Both ends of a squat rack's two base tubes need a foot that protects a home floor, which makes 20,000 a year. The tube is powder-coated steel, 100 mm wide and 50 mm high outside with 3 mm corner radii; bolt heads stand 6.4 mm below its underside and must stay off the floor, and the first fitting on the tube begins 130 mm from its end. One foot may carry 1,472 N, goes on by hand without fasteners, and has to stay on when the rack is dragged.

A flexible TPE moulding can grip the tube by its own stretch and is soft on floors.

The socket takes 50 mm of tube. Its mouth is 98.5 × 49.3 mm, 1.5% under the tube's size, and 12.5 mm further in a ring 2.5 mm wide stands another 0.6 mm inward. Both must stretch over the tube, and that holds the foot on. Three ribs inside the toe stop the tube at full depth.

Under a 2.9 mm sole, nine treads 7 mm high lift the unloaded tube about 9.9 mm, so the 6.4 mm bolt heads clear the floor by about 3.5 mm. The treads run along the tube, which is also the direction in which the mould opens, so they need no slides. Walls and treads have 0.5 degrees of draft. The toe's end slopes back by 20 degrees.

The part in FreeCAD (millimetres):

```python
"""Foot. Pushed over the tube's end at z = 0; the toe points up z and the sole faces -y."""

import math

import FreeCAD as App
import Part
from FreeCAD import Vector

WALL = 2
INSIDE_R = 1
TUBE_R = WALL + INSIDE_R
SKIN = 2.5
RIB = 1.5
DRAFT = 0.5
LAND = 2.5
RING_H = 0.6
FLOOR_W = 100
FLOOR_H = 50
FOOT_DEPTH, TOE, TOE_ANGLE = 50, 14, 20
TREAD_H, TREAD_W, TREAD_L, TREAD_PITCH, TREADS = 7, 3.5, 64, 9, 9  # keep the bolt heads off the floor
FOOT_STRETCH = 1.015  # at its mouth; the draft adds to it further in
FLOOR_Z = TREAD_H + SKIN + FLOOR_H / 2
BORE_W, BORE_H = FLOOR_W / FOOT_STRETCH, FLOOR_H / FOOT_STRETCH


def rectangle(width, height, z):
    x, y = width / 2, height / 2
    return Part.makePolygon(
        [Vector(-x, -y, z), Vector(x, -y, z), Vector(x, y, z), Vector(-x, y, z), Vector(-x, -y, z)]
    )


def rounded(width, height, radius, z):
    return rectangle(width - 2 * radius, height - 2 * radius, z).makeOffset2D(radius)


def inset(length):
    """How far the draft moves a side over the given length."""
    return length * math.tan(math.radians(DRAFT))


def drafted(width, height, radius):
    """Rounded block that narrows from the mouth to beyond the toe."""
    length = FOOT_DEPTH + 2 * TOE
    d = inset(length)
    bottom = rounded(width, height, radius, -FOOT_DEPTH)
    top = rounded(width - 2 * d, height - 2 * d, radius - d, length - FOOT_DEPTH)
    return Part.makeLoft([bottom, top], True, True)


def beyond_toe(offset):
    """Everything above the sloping toe plane, moved by offset along its normal."""
    block = Part.makeBox(2 * FLOOR_W, 2 * FLOOR_W, FLOOR_W, Vector(-FLOOR_W, -FLOOR_W, offset))
    return block.rotated(Vector(0, 0, 0), Vector(1, 0, 0), -TOE_ANGLE).translated(Vector(0, 0, TOE))


foot = drafted(FLOOR_W + 2 * SKIN, FLOOR_H + 2 * SKIN, SKIN).cut(beyond_toe(0))

d = inset(TREAD_L)
tread = Part.makeLoft(
    [
        rectangle(TREAD_W, TREAD_H + SKIN / 2, -FOOT_DEPTH),
        rectangle(TREAD_W - 2 * d, TREAD_H + SKIN / 2 - 2 * d, TREAD_L - FOOT_DEPTH),
    ],
    True,
    True,
)
treads = [
    tread.translated(Vector((i - (TREADS - 1) / 2) * TREAD_PITCH, TREAD_H / 2 + SKIN / 4 - FLOOR_Z, 0))
    for i in range(TREADS)
]

# ribs in the toe stop the tube
d = inset(2 * TOE)
rib = Part.Face(
    Part.makePolygon(
        [
            Vector(-RIB / 2, -FLOOR_H / 2, 0),
            Vector(RIB / 2, -FLOOR_H / 2, 0),
            Vector(RIB / 2 + d, -FLOOR_H / 2, 2 * TOE),
            Vector(-RIB / 2 - d, -FLOOR_H / 2, 2 * TOE),
            Vector(-RIB / 2, -FLOOR_H / 2, 0),
        ]
    )
).extrude(Vector(0, FLOOR_H, 0))
ribs = [rib.translated(Vector(i * 3 * TREAD_PITCH, 0, 0)) for i in (-1, 0, 1)]

bore = drafted(BORE_W, BORE_H, TUBE_R).cut(beyond_toe(-SKIN))
for rib in ribs:
    bore = bore.cut(rib)

# grip ring
ring_z = FOOT_DEPTH / 4 - FOOT_DEPTH
ring_outside = Part.Face(rounded(FLOOR_W, FLOOR_H, TUBE_R, ring_z)).extrude(Vector(0, 0, LAND))
ring_inside = Part.Face(
    rounded(BORE_W - 2 * RING_H, BORE_H - 2 * RING_H, TUBE_R - RING_H, ring_z)
).extrude(Vector(0, 0, LAND))
ring = ring_outside.cut(ring_inside)

result = foot.multiFuse(treads).cut(bore).fuse(ring).removeSplitter()
Part.show(result)
```
